The shaft carries a toothed-belt pulley between two bearings and takes its torque from a coupling. Positions are along its axis, from the module's centre plane.

- Inner bearing, 40 bore: 5.5 to 28.5. It floats in its housing, so the shaft must hold it both ways.
- Pulley: 30.5 to 84.5, with a 42 mm hole in its web. It must stop at 84.5.
- Keyless clamping set inside the pulley, 40 bore, 31 long, centred at 57.5.
- Outer bearing, 40 bore: 94 to 117. This one locates the shaft.
- Coupling hub with a plain 32 bore: 124 to 159.

Another housing begins just beyond position 0. The belt pulls with 8.4 kN at rest and up to 12.5 kN, at 57.5. Peak torque is 250 Nm, reversing. Top speed is 790 rpm, but never together with peak torque. Yearly need: 400.

Reversing torque and a keyless hub let me leave out keyways, so every seat stays plain and round. At 250 Nm the 32 mm end sees 39 MPa in shear. Under the pulley, the inner bearing's 6.8 kN at 40.5 mm bends the 40 mm section to 44 MPa. Quenched and tempered 42CrMo4 carries both easily.

One collar, 50 in diameter from 84.5 to 94, does two jobs: the pulley's web stops on one face, the outer bearing's inner ring on the other. Everything else slides on from the two ends.

Three grooves, 37.5 in diameter and 1.85 wide, take circlips: one each side of the inner bearing and one outside the outer bearing. The middle groove ends just short of the pulley.

The shaft is turned with a centre in each end, then all seats are ground between those centres so they run true to each other. The bearing seats are 40.01, a light press fit. The length is 157.5.

The part in CadQuery (millimetres):

```python
"""Drive shaft. Z runs from its inner end, which lies at position 1.5; each y is a position from the module's centre plane."""

import math
import cadquery as cq

LEAD_IN = 0.5
LANE_Y = 57.5
PULLEY_W = 54
BEARING_BORE = 40
BEARING_W = 23
SHAFT_GROOVE_D = 37.5
SHAFT_GROOVE_W = 1.85
INNER_BEARING_Y, OUTER_BEARING_Y = 5.5, 94  # the outer bearing locates the shaft; the inner one floats in its bore
SHAFT_Y, JOURNAL_Y, JOURNAL_D, SHOULDER_D = 1.5, 124, 32, 50
HUB_L = 35
PULLEY_Y, SHAFT_END_Y = LANE_Y - PULLEY_W / 2, JOURNAL_Y + HUB_L
SEAT_D = BEARING_BORE + 0.01
SHAFT_STEPS = [(SEAT_D, PULLEY_Y + PULLEY_W), (SHOULDER_D, OUTER_BEARING_Y), (SEAT_D, JOURNAL_Y), (JOURNAL_D, SHAFT_END_Y)]  # diameter, y where it ends
SHAFT_CLIPS = [(INNER_BEARING_Y, -1), (INNER_BEARING_Y + BEARING_W, 1), (OUTER_BEARING_Y + BEARING_W, 1)]  # the bearing's face, and the clip's side of it
CENTRE_D, CENTRE_ANGLE = 4, 60
CENTRE_DEPTH = CENTRE_D / 2 / math.tan(math.radians(CENTRE_ANGLE / 2))


def turned(profile):
    """Revolves points (diameter, z) about Z."""
    return cq.Workplane("XZ").polyline([(d / 2, z) for d, z in profile]).close().revolve(360, (0, 0, 0), (0, 1, 0))


def ring(outside, inside, start, end):
    return cq.Workplane("XY", origin=(0, 0, start)).circle(outside / 2).circle(inside / 2).extrude(end - start)


def next_to(faces, width):
    """Where clips or grooves of that width begin, each on its side of a face."""
    return [face if way > 0 else face - width for face, way in faces]


def shaft_profile():
    """(diameter, z) along the drive shaft, with a lead-in on each seat."""
    points, start = [], 0
    for k, (d, y) in enumerate(SHAFT_STEPS):
        end = y - SHAFT_Y
        points += [(d - 2 * LEAD_IN, start), (d, start + LEAD_IN)] if k == 0 else [(d, start)]
        points += [(d, end - LEAD_IN), (d - 2 * LEAD_IN, end)] if k > 1 else [(d, end)]
        start = end
    return points


SHAFT_GROOVES = [y - SHAFT_Y for y in next_to(SHAFT_CLIPS, SHAFT_GROOVE_W)]

length = SHAFT_END_Y - SHAFT_Y
shaft = turned([(0, CENTRE_DEPTH), (CENTRE_D, 0), *shaft_profile(), (CENTRE_D, length), (0, length - CENTRE_DEPTH)])
for z in SHAFT_GROOVES:
    shaft = shaft.cut(ring(SHOULDER_D, SHAFT_GROOVE_D, z, z + SHAFT_GROOVE_W))

result = shaft
```
